Hinges and lock hold a cabinet door only along its two sides, 779 mm apart, while a foam seal squeezed from 8.5 to 6 mm pushes outward along its upper and lower edges too; a rail behind the 2 mm steel skin, 936 mm above and another 936 mm below the door's middle, has to keep those edges from bowing. Upright stiffeners end 923.5 mm above and below the middle, with their inner faces 329.5 mm to each side of it; with the door shut, the rail must stay inside the edges of a frame opening, 962 mm above and below the middle, and clear of cables that hang from about 34 mm behind the skin. Fittings should be attachable along the rail at the cabinet's hole pitch of 25 mm with tapping screws of 5.5 mm, and 600 rails a year go into indoor plant rooms.

Bowing is the problem, so the rail needs depth more than weight. I fold 1.5 mm steel into a channel 25 mm wide and 16 mm deep and set its open side on the skin. Stitch-welded there, channel and skin form a closed box.

With 16 mm of depth, about 18 mm stay free before the cables. The outer edge lies 948.5 mm from the door's middle, so it stays 13.5 mm inside the edge of the frame opening. At 658 mm long the rail ends 0.5 mm short of the line of each upright's inner face.

The back carries 25 openings at a pitch of 25 mm. Most are round holes of 4.4 mm, in which the tapping screws cut their thread; six are windows of 7 x 10 mm, with holes of 7 mm through both legs beside them.

The steel is DC01, like an ordinary door skin: it folds and welds easily, and is powder-coated together with the door.

The model, in build123d:

```python
"""Door rail, drawn upright: its length runs along z, with its middle at z = 0, and its open side lies on the skin's inner face, y = 0."""

import math
from build123d import *

SHEET = 1.5  # frame sections and panels
LONG_R = 2  # inside radius of the long folds in uprights, panels and stiffeners
GRID = 25
PILOT = 4.4
SQUARE_L = 10
STIFFENER_X = 342
STIFFENER_W = 25
STIFFENER_D = 16
CUT = Mode.SUBTRACT


def level(z):
    """Sketch plane in x and y; it extrudes upward."""
    return Plane.XY.offset(z)


def facing(y):
    """Sketch plane in x and z; it extrudes toward the front."""
    return Plane.XZ.offset(-y)


def flank(x):
    """Sketch plane in y and z; it extrudes to the right."""
    return Plane.YZ.offset(x)


def row(count, pitch, middle=0):
    return [middle + pitch * (k - (count - 1) / 2) for k in range(count)]


def grid(us, vs):
    return [(u, v) for u in us for v in vs]


def rounds(plane, points, d, depth, mode=Mode.ADD):
    with BuildSketch(plane) as circles:
        with Locations(*points):
            Circle(d / 2)
    extrude(circles.sketch, depth, dir=plane.z_dir, mode=mode)


def holes(plane, points, d, depth):
    rounds(plane, points, d, depth, CUT)


def pads(plane, points, w, h, depth, r=0, mode=Mode.ADD):
    with BuildSketch(plane) as outlines:
        with Locations(*points):
            RectangleRounded(w, h, r) if r else Rectangle(w, h)
    extrude(outlines.sketch, depth, dir=plane.z_dir, mode=mode)


def windows(plane, points, w, h, depth, r=0):
    pads(plane, points, w, h, depth, r, CUT)


def folded(plane, points, t, length, r=None):
    """Sheet along a middle line, bent at inside radius r (one thickness if left out), half its length to each side of the plane."""
    with BuildSketch(plane.offset(-length / 2)) as section:
        with BuildLine():
            FilletPolyline(*points, radius=(r or t) + t / 2)
        trace(line_width=t)
    extrude(section.sketch, length, dir=plane.z_dir)


def channel(width, back, tip, t):
    """Middle line of a U of that outside width, from the outside of its back to the tips of its legs."""
    u, v = (width - t) / 2, back + math.copysign(t / 2, tip - back)
    return [(-u, tip), (-u, v), (u, v), (u, tip)]


length = 2 * STIFFENER_X - STIFFENER_W - 1

places = row(2 * int(length / 2 / GRID - 0.3) + 1, GRID)
fourth = [z for z in places if z % (4 * GRID) == GRID]
with BuildPart() as bar:
    folded(level(0), channel(STIFFENER_W, STIFFENER_D, 0, SHEET), SHEET, length, LONG_R)
    holes(facing(STIFFENER_D), grid([0], places), PILOT, SHEET)
    windows(facing(STIFFENER_D), grid([0], fourth), 7, SQUARE_L, SHEET)
    holes(flank(-STIFFENER_W / 2), grid([6], fourth), 7, STIFFENER_W)

result = bar.part
```
